Each pole of a load-break switch has two parallel contact blades that pass through slots in a crossbar. While they are off the fixed contacts, something must hold them apart and stop them sliding endways.

- Blades: 4 mm thick in two switches, 5 mm in a third, each with a 4 mm hole at its middle. Open, their facing sides are 5.2 mm apart.
- Movement: the fixed contact spreads the pair. Each blade may move out by 1 mm and must stay located.
- Springs: one behind each blade, 10 mm outside and at least 7.4 mm inside, pressing with up to 60 N.
- Crossbar: a round bed of 10.3 mm, in line with the holes.
- One piece should suit all nine poles of the product: 4,500 a year.

One turned pin does both jobs. Its middle is 10 mm across and 5.2 mm long, which sets the gap between the blades and lies in the crossbar's 10.3 mm bed. The spring's 60 N spreads over the ring round each hole: 60 / (π/4 × (10² − 4²)) = 0.9 MPa.

A spigot of 3.8 mm at each end enters the blade's 4 mm hole. Without it the blade could slide along its slot and meet one fixed contact further in than the other. The spigot is 6 mm long: the thickest blade, 5 mm, plus its 1 mm of travel. In a 4 mm blade it stands 2 mm out at rest, inside the spring's 7.6 mm bore, so the same piece fits every pole. Its ends have 0.5 mm lead-ins for assembly.

Brass cuts quickly on an automatic lathe and needs no plating indoors.

CAD program (OpenSCAD, mm):

```openscad
// Blade spacer.
// Holds a pair of open blades apart, and in the middle of the crossbar.

$fn = 96;

CHAMFER = 0.5;
PLAY = 0.2;
SPRING_OUTSIDE = 10;
BLADE_HOLE = 4;
BLADE_GAP = 5.2;
BLADE_SPIGOT = 6;

// A turned body about z through [diameter, z].
module revolved(profile) {
    rotate_extrude()
        polygon([
            [0, profile[0][1]],
            for (p = profile) [p[0] / 2, p[1]],
            [0, profile[len(profile) - 1][1]]
        ]);
}

// A length of a turned profile, with a lead-in at z0.
function land(d, z0, z1) =
    [[d - 2 * CHAMFER, z0], [d, z0 + sign(z1 - z0) * CHAMFER], [d, z1]];

// A turned profile from its first half, which ends at the middle.
function both_ends(half) =
    let (last = len(half) - 1, middle = half[last][1])
    [
        for (i = [0 : last - 1]) half[i],
        for (i = [last - 1 : -1 : 0]) [half[i][0], 2 * middle - half[i][1]]
    ];

BLADE_SPACER_HALF = [
    each land(BLADE_HOLE - PLAY, -BLADE_SPIGOT, 0),
    [SPRING_OUTSIDE, 0],
    [SPRING_OUTSIDE, BLADE_GAP / 2]
];

module blade_spacer() {
    revolved(both_ends(BLADE_SPACER_HALF));
}

blade_spacer();
```
